This wall closes the rear of a rotary mower deck between two side plates whose inner faces are 804 mm apart, and lets the cut grass out under a rubber flap, which hangs behind it on a level row of four M6 screws, 110 mm apart. Taken from the spindle axis and the ground, with the deck at its middle height, the blades sweep a 395 mm radius and reach from 80 to 105 mm up, while the deck's top is 215 mm up in the middle and falls from 263 mm out to 160 mm at the sides. Gearboxes stand behind the outer corners, so beyond 370 mm from the centre plane the wall must stand no more than 350 mm behind the spindle; it meets wet grass and thrown stones, and 200 are needed a year.

The blades reach 395 mm back, but the corners may reach only 350 mm. A straight wall can't satisfy both, so the middle bulges rearward. Four upright folds of about 46 degrees put the corners at 343 mm and the middle at 405 mm, which leaves the tips 10 mm. The slanting parts clear them by 32 mm.

It is one laser-cut blank of 3 mm S355, welded to deck and side plates. The top edge follows the falling deck, and the foot lies 75 mm up, 5 mm below the lowest turning part.

Grass leaves through a 340 × 70 mm window in the flat middle. Its sill is 115 mm up, 10 mm above the blades' highest point, so nothing flies straight out at blade level. Its corners have 15 mm radii. Four 6.6 mm holes, 12 mm above the window, hold a rubber flap over it.

The model, in FreeCAD:

```python
"""Rear wall. x runs to the rear, y to the right and z up from the ground; the spindle's axis stands at x = -100, y = 0."""

import FreeCAD as App
import Part
from FreeCAD import Vector
from math import radians, sin, tan

UP = Vector(0, 0, 1)
CLEAR = {3: 3.4, 4: 4.5, 5: 5.5, 6: 6.6, 8: 9, 10: 11, 12: 13.5, 16: 17.5}  # clearance holes
DECK_T = 3
WELD_GAP = 0.1
DECK_Z = 215
DECK_Y = 402
DECK_REAR = 243
SKIRT_BOTTOM = 75
FACET_FRONT, FACET_REAR, FACET_FALL = (-432, 376), (DECK_REAR, 262), 22
DECK_TAIL_ROOT, DECK_TAIL = (DECK_REAR, 255), (305, 195)  # the deck reaches back round the blades
DISCHARGE_Y = 170
DISCHARGE_SILL = 115
DISCHARGE_TOP = 185
FLAP_SCREW_Z = 197


def rounded_edges(points, radii):
    """Closed lines through the points, with an arc of the given radius at each corner."""
    points, stops = [Vector(x, y, 0) for x, y in points], []
    for k, (p, r) in enumerate(zip(points, radii)):
        if not r:
            stops.append((p, None, p))
            continue
        back, on = (points[k - 1] - p).normalize(), (points[(k + 1) % len(points)] - p).normalize()
        half = back.getAngle(on) / 2
        stops.append((p + back * (r / tan(half)), p + (back + on).normalize() * (r / sin(half) - r), p + on * (r / tan(half))))
    edges = []
    for k, (start, middle, end) in enumerate(stops):
        if middle is not None:
            edges.append(Part.Arc(start, middle, end).toShape())
        following = stops[(k + 1) % len(stops)][0]
        if (following - end).Length > 1e-6:
            edges.append(Part.LineSegment(end, following).toShape())
    return edges


def outline(points, radius=0):
    """A face through (x, y) or (x, y, corner radius) points."""
    if sum(a[0] * b[1] - b[0] * a[1] for a, b in zip(points, points[1:] + points[:1])) < 0:
        points = points[::-1]
    return Part.Face(Part.Wire(rounded_edges([p[:2] for p in points], [p[2] if len(p) > 2 else radius for p in points])))


def beside(line, distance, radius=0):
    """A line of (x, y) or (x, y, radius) points moved to its left; its corners keep their centres."""
    points, moved = [Vector(p[0], p[1], 0) for p in line], []
    ways = [(b - a).normalize() for a, b in zip(points, points[1:])]
    for k, p in enumerate(points):
        before, after = ways[max(k - 1, 0)], ways[min(k, len(ways) - 1)]
        q = p + UP.cross(before + after) * (distance / (1 + before.dot(after)))
        r = line[k][2] if len(line[k]) > 2 else radius
        turn = before.cross(after).z
        moved.append((q.x, q.y, r - distance * (1 if turn > 0 else -1) if abs(turn) > 1e-9 else 0))
    return moved


def folded(middle, t, radius=None):
    """The section of a folded sheet of thickness t about its middle line; the inside radius is t unless given."""
    r = (radius or t) + t / 2
    return outline(beside(middle, t / 2, r) + beside(middle, -t / 2, r)[::-1])


def rearward(face):
    """A face of (y, z) points, extruded to the rear from x = 0."""
    face.Placement = App.Placement(Vector(0, 0, 0), App.Rotation(Vector(1, 1, 1), 120))
    return face.extrude(Vector(2 * DECK_REAR, 0, 0))


REAR_WALL = [(DECK_REAR, DECK_Y - WELD_GAP), DECK_TAIL_ROOT, DECK_TAIL]
REAR_WALL += [(x, -y) for x, y in REAR_WALL[::-1]]


def facet_z(x, y):
    """The upper face of a sloping side facet."""
    front = Vector(*FACET_FRONT, 0)
    way = (Vector(*FACET_REAR, 0) - front).normalize()
    out = way.cross(Vector(x, y, 0) - front).z - 2 * DECK_T * tan(radians(FACET_FALL / 2))
    return DECK_Z - max(out, 0) * tan(radians(FACET_FALL))


FLAP_SCREWS = [(k - 1.5) * 110 for k in range(4)]

# The grass leaves by its window, over a sill that stands above the blades
edge = DECK_Y - WELD_GAP
half = [(edge, SKIRT_BOTTOM), (edge, facet_z(DECK_REAR, edge)), (FACET_REAR[1] + 1, DECK_Z)]
wall = folded([p[:2] for p in beside(REAR_WALL, DECK_T / 2)], DECK_T).extrude(UP * DECK_Z)
wall = wall.common(rearward(outline(half + [(-y, z) for y, z in half[::-1]])))
window = rearward(outline([(-DISCHARGE_Y, DISCHARGE_SILL), (DISCHARGE_Y, DISCHARGE_SILL), (DISCHARGE_Y, DISCHARGE_TOP), (-DISCHARGE_Y, DISCHARGE_TOP)], 15))
wall = wall.cut(window)
for y in FLAP_SCREWS:
    wall = wall.cut(Part.makeCylinder(CLEAR[6] / 2, 2 * DECK_REAR, Vector(0, y, FLAP_SCREW_Z), Vector(1, 0, 0)))

result = wall.removeSplitter()
Part.show(result)
```
